The rod joins the piston of an air cylinder to the plate that carries the tool. Datum: the plate's back face, x toward the piston.

- Plate: 8.5 mm plain hole in a 6 mm web; an M8 nut 5 mm high bears on the web's front. The tool face is at x -14, and nothing may stand past it.
- A loose collar fills x 0 to 4: bore 8.2 mm, with a 90 degree countersink to 9.6 mm.
- Seal and bush for a 10 mm f8 rod; with the slide in, the seal begins at x 12.5.
- Piston stack from x 246.5, 18.5 mm long, bore 7 mm, with an O-ring 7 x 1.5 inside. Behind it are a 2.5 mm washer and an M6 nut 5.2 high.
- The rod must be held against turning while the M8 nut is tightened.
- Push 343 N; end knocks 2.8 kN both ways.
- 1,200 a year.

The knock sets the smallest sections. Pulling with 2.8 kN, it puts 139 MPa in the M6 thread (20.1 mm²) and 77 MPa in the M8 (36.6 mm²). C45 takes that and can be ground and hard chromed for the seal: ground to 9.93 mm, it comes to 10 f8 with 0.02 mm of chrome.

At the front, a 90 degree cone from 8 to 9.6 mm seats the collar and also leads the seal over the end. Behind it, a 9.6 mm neck carries two flats, 8 mm across. The flats end at x 11 and the neck's ramp at x 12, just before the seal, so spanner marks never reach the lip.

At the rear, the 6.96 mm seat is 18 mm long, ramp included. It ends 0.5 mm inside the stack, so the nut clamps the stack and not the rod's own step. A 20 degree ramp leads the O-ring onto the seat. The rod is 285.5 mm long, and its tip stays 2 mm behind the tool face.

The part in build123d (millimetres):

```python
"""Piston rod. Its front tip is at x 0 and x runs toward the piston, so the plate's back face, the brief's datum, is at x 12 here."""

import math
from build123d import *

STROKE = 200
EXTENSION = 35  # how far the slide stands out
PLATE_GAP = 2.5  # between the block and either plate at its end of the stroke: room for the bumpers to give
PITCH = {5: 0.8, 6: 1, 8: 1.25}  # ISO metric coarse
PORT_FACE_D = 15
BRIDGE_T = 19
FRONT_T = 14
SPIGOT_L = 8.5
SEAL_RAMP = 20
FLANGE_T = PORT_FACE_D
ROD_D = 10
ROD_GROUND_D = ROD_D - 0.07  # 0.02 of hard chrome brings it to 10 f8
ROD_THREAD = 8
ROD_END_SUNK = 2
COLLAR_T = 4
NECK_D, NECK_L, NECK_RAMP_L = 9.6, 7, 1
NECK_FLATS, NECK_FLATS_L = 8, 6
SEAT_D, SEAT_PLAY = 7, 0.04
NUT_THREAD, TAIL_L = 6, 9
PISTON_L = 10
CARRIER_L = 6
CARRIER_LIP_T = 1
BUMPER_T = 4
BUMPER_WEB = 1.5
COVER_FACE_X = FLANGE_T + SPIGOT_L
STACK_L = CARRIER_L + PISTON_L
CHAMBER_L = STROKE + STACK_L + 2 * BUMPER_T
REAR_COVER_X = BRIDGE_T + COVER_FACE_X + CHAMBER_L
FRONT_X = -(EXTENSION + PLATE_GAP + FRONT_T)
CARRIER_X = REAR_COVER_X - BUMPER_T - STACK_L - EXTENSION
ROD_X = FRONT_X + ROD_END_SUNK
ROD_END_L = FRONT_T + COLLAR_T - ROD_END_SUNK
NECK_FLATS_X = ROD_END_L + NECK_L - NECK_FLATS_L
CARRIER_NECK_L = BUMPER_WEB + CARRIER_LIP_T
ROD_SHOULDER = CARRIER_X - CARRIER_NECK_L - ROD_X
SEAT_L = CARRIER_NECK_L + STACK_L - 0.5  # ends inside the piston, so that the nut clamps the stack
ROD_L = ROD_SHOULDER + SEAT_L + TAIL_L


def ramp_length(rise):
    return rise / math.tan(math.radians(SEAL_RAMP))


def outline(points, plane=Plane.XY):
    """A closed half section through points (along the axis, radius), or (radius, along the axis) on Plane.XZ."""
    with BuildSketch(plane) as section:
        with BuildLine():
            Polyline(*points, close=True)
        make_face()
    return section.sketch


def facing_rear(x):
    return Plane.YZ.offset(x)


def rod_front_end(body_d=ROD_GROUND_D):
    """(from the tip, diameter): the thread, the 90 degree cone that seats the collar and leads the seal on, and the neck that keeps spanner marks off the seal."""
    lead, cone, neck_end = 0.8 * PITCH[ROD_THREAD], (NECK_D - ROD_THREAD) / 2, ROD_END_L + NECK_L
    return [(0, ROD_THREAD - 2 * lead), (lead, ROD_THREAD), (ROD_END_L - cone, ROD_THREAD), (ROD_END_L, NECK_D),
            (neck_end, NECK_D), (neck_end + NECK_RAMP_L, body_d)]


def rod_rear_end(body_d=ROD_GROUND_D):
    """(from the tip, diameter): the nut's thread, and the piston's seat with a ramp for its O-ring."""
    lead, seat = 0.8 * PITCH[NUT_THREAD], SEAT_D - SEAT_PLAY
    return [(0, NUT_THREAD - 2 * lead), (lead, NUT_THREAD), (TAIL_L, NUT_THREAD), (TAIL_L + ramp_length((seat - NUT_THREAD) / 2), seat),
            (TAIL_L + SEAT_L, seat), (TAIL_L + SEAT_L, body_d)]


section = outline([(0, 0), *[(x, d / 2) for x, d in rod_front_end()], *[(ROD_L - x, d / 2) for x, d in reversed(rod_rear_end())], (ROD_L, 0)])
with BuildPart() as rod:
    revolve(section, Axis.X)
    with BuildSketch(facing_rear(NECK_FLATS_X)):  # spanner flats
        with GridLocations(0, NECK_FLATS + ROD_D, 1, 2):
            Rectangle(ROD_D, ROD_D)
    extrude(amount=NECK_FLATS_L, mode=Mode.SUBTRACT)

result = rod.part
```
